- What it does: carries the rotor of a small joint motor in two bearings, and centres the user's load on a 12.7 mm spigot from the front.
- All z from the output face, positive rearward.
- End cap: 15.5 bore, with a recess of 17.2 down to z = 1.1. The load seats on the cap, so nothing may reach z = 0. The cap ends against the front bearing at z = 7.
- Bearings: 15 bore, at z = 7 to 12 and 19 to 24. The rear inner ring must slide while a spring loads it, and is then bonded.
- Rear plug: pilot 12.28 × 1.2 and M12 × 0.75 thread ending 5.6 ahead of its flange. The flange seats on the shaft at z = 24.5 and sets the spring's height, so this position matters.
- Load: 153 N sideways at z = 0.
- Dry indoor air; 2,000 a year.

The bore is 12.7 mm and the bearings 15 mm, so the wall is only about 1 mm. Stainless steel 303 machines well and needs no coating on the seats. At the front bearing the load gives 153 × 9.5 = 1,450 N mm, or about 9 MPa, so strength does not decide.

Journals, cap seat, thread and pilot bore are turned in one chucking, the main bore from the front, and the seats are then ground. A 17 × 0.8 mm head stops the shaft in the cap and lies 0.3 mm under the output face. The cap seat is 15.54 mm for a press fit.

The front journal is 15.01 mm, a light press. The rear one is 14.98 mm, so the ring slides until its adhesive cures. Between them the shaft is relieved to 14.4 mm, so less length is ground.

The rear end has a 12.3 mm register behind the M12 thread, because a thread alone would not centre the plug. The end face is held to 0.03 mm for the spring.

The part in CadQuery (millimetres):

```python
"""Hollow shaft."""

import cadquery as cq

EDGE_BREAK = 0.1
LEAD_IN = 0.3
BEARING_BORE = 15.0
BEARING_W = 5.0
BEARING_PRESS = 0.01  # a k5 journal in the front bearing
BEARING_Z, BEARING_SPAN = 7.0, 12.0
HOLLOW_D = 12.7
SHAFT_HEAD_D, SHAFT_HEAD_T = 17.0, 0.8
HEAD_SINK = 0.3  # under the output face, so that the load seats on the cap
SHAFT_SEAT_D, SHAFT_PRESS = 15.5, 0.04
SHAFT_WAIST_D = 14.4
SLIDING_PLAY = 0.02  # the rear inner ring slides under the washer's preload while its adhesive cures
WASHER_ROOM = 0.5
HOLDER_THREAD_D, HOLDER_PITCH, HOLDER_THREAD_L = 12.0, 0.75, 5.6
PILOT_D = 12.3
PILOT_L = 1.2
HEAD_SEAT_Z = HEAD_SINK + SHAFT_HEAD_T
REAR_BEARING_Z = BEARING_Z + BEARING_SPAN
SHAFT_L = REAR_BEARING_Z + BEARING_W + WASHER_ROOM
HOLLOW_L = SHAFT_L - HOLDER_THREAD_L - HOLDER_PITCH
JOURNAL_R = (BEARING_BORE + BEARING_PRESS) / 2
SHAFT_SECTION = [
    (HOLLOW_D / 2, HEAD_SINK, LEAD_IN),
    (SHAFT_HEAD_D / 2, HEAD_SINK, EDGE_BREAK),
    (SHAFT_HEAD_D / 2, HEAD_SEAT_Z, EDGE_BREAK),
    ((SHAFT_SEAT_D + SHAFT_PRESS) / 2, HEAD_SEAT_Z),
    ((SHAFT_SEAT_D + SHAFT_PRESS) / 2, BEARING_Z - 0.7),
    (JOURNAL_R, BEARING_Z - 0.2),
    (JOURNAL_R, BEARING_Z + BEARING_W),
    (SHAFT_WAIST_D / 2, BEARING_Z + BEARING_W + 1),
    (SHAFT_WAIST_D / 2, REAR_BEARING_Z - 1),
    ((BEARING_BORE - SLIDING_PLAY) / 2, REAR_BEARING_Z),
    ((BEARING_BORE - SLIDING_PLAY) / 2, SHAFT_L, LEAD_IN),
    (PILOT_D / 2, SHAFT_L, LEAD_IN),
    (PILOT_D / 2, SHAFT_L - PILOT_L - LEAD_IN),
    (HOLDER_THREAD_D / 2, SHAFT_L - PILOT_L - LEAD_IN - (PILOT_D - HOLDER_THREAD_D) / 2),
    (HOLDER_THREAD_D / 2, HOLLOW_L),
    (HOLLOW_D / 2, HOLLOW_L),
]


def chamfered(section):
    """The points of a half section, with two in the place of each chamfered corner."""
    points = []
    for k, (r, z, *size) in enumerate(section):
        if not size:
            points.append((r, z))
            continue
        for neighbour in (section[k - 1], section[(k + 1) % len(section)]):
            way = cq.Vector(neighbour[0] - r, neighbour[1] - z).normalized() * size[0]
            points.append((r + way.x, z + way.y))
    return points


result = (
    cq.Workplane("XZ")
    .polyline(chamfered(SHAFT_SECTION))
    .close()
    .revolve(360, (0, 0, 0), (0, 1, 0))
)
```
